Meat is pressed into a round mould built of three tiers, each of two half shells that swing open. A belt round the outside of each half keeps it round between its end hoops. Six per mould, 150 a year.

Datum: mould axis; the plane where the halves meet (y = 0).
- Shell: 2 mm sheet, outer radius 352 mm, 383 mm high. The belt is welded on at 215 mm height.
- Seam bars on both sides of the half fill y = 0 to 5 mm. In one half of each tier, a seam flange of the same thickness takes the place of one bar.
- Six upright ribs, 4 mm thick and 18 mm deep, stand on the shell every 25.7 degrees from the seam. They cross the belt, and each has a notch 9.1 mm deep on its inner side.
- Nothing may reach beyond 385 mm radius.
- Raw meat presses outward with up to 10 kPa. The halves are handled when open, washed and frozen.

An open half shell is floppy: 383 mm of 2 mm sheet has only 255 mm⁴ against bending out of round. A flat ring on edge, 4 mm thick and 18 mm wide, adds 1,940 mm⁴ between the ribs. It ends at 370 mm radius, level with the ribs.

Ribs and belt cross like an egg crate. The belt has six slots from outside, 9 mm deep and 4.2 mm wide, and slips into the ribs' notches. Both run through, and the crossing holds them in place for welding. The ends stop 5 mm short of the parting plane, against the seam bars or the flange.

Bending an 18 mm bar on edge to this radius would need a former, and the slots would still have to be cut. Laser cutting from 4 mm 304 plate gives curve and slots in one step. The edges are brushed, as hands carry the mould here.

The model, in build123d:

```python
"""Mould belt."""

from build123d import *

STOUT = 2  # thickness of the mould's shell
MOULD_D = 700
SHELL_R = MOULD_D / 2 + STOUT
HOOP_W = 18
HOOP_T = 4
RIBS = 6
SEAM_T = 5
RIB_ANGLES = [180 * (k + 1) / (RIBS + 1) for k in range(RIBS)]
CUT = Mode.SUBTRACT


def both(half):
    return -half, half


class Block(BasePartObject):
    """A box between two sizes on each axis."""

    def __init__(self, x, y, z, mode=Mode.ADD):
        x, y, z = sorted(x), sorted(y), sorted(z)
        super().__init__(Solid.make_box(x[1] - x[0], y[1] - y[0], z[1] - z[0], Plane((x[0], y[0], z[0]))), mode=mode)


HOOP_R = SHELL_R + HOOP_W


def hoop_section():
    with BuildSketch() as section:
        Circle(HOOP_R)
        Circle(SHELL_R, mode=CUT)
        split(bisect_by=Plane.XZ.offset(-SEAM_T), keep=Keep.BOTTOM)
    return section.sketch


with BuildPart() as p:
    extrude(hoop_section(), HOOP_T / 2, both=True)
    with Locations(*[Rot(0, 0, a) for a in RIB_ANGLES]):
        Block((HOOP_R - HOOP_W / 2, HOOP_R + 1), both(HOOP_T / 2 + 0.1), both(HOOP_T), CUT)

result = p.part
```
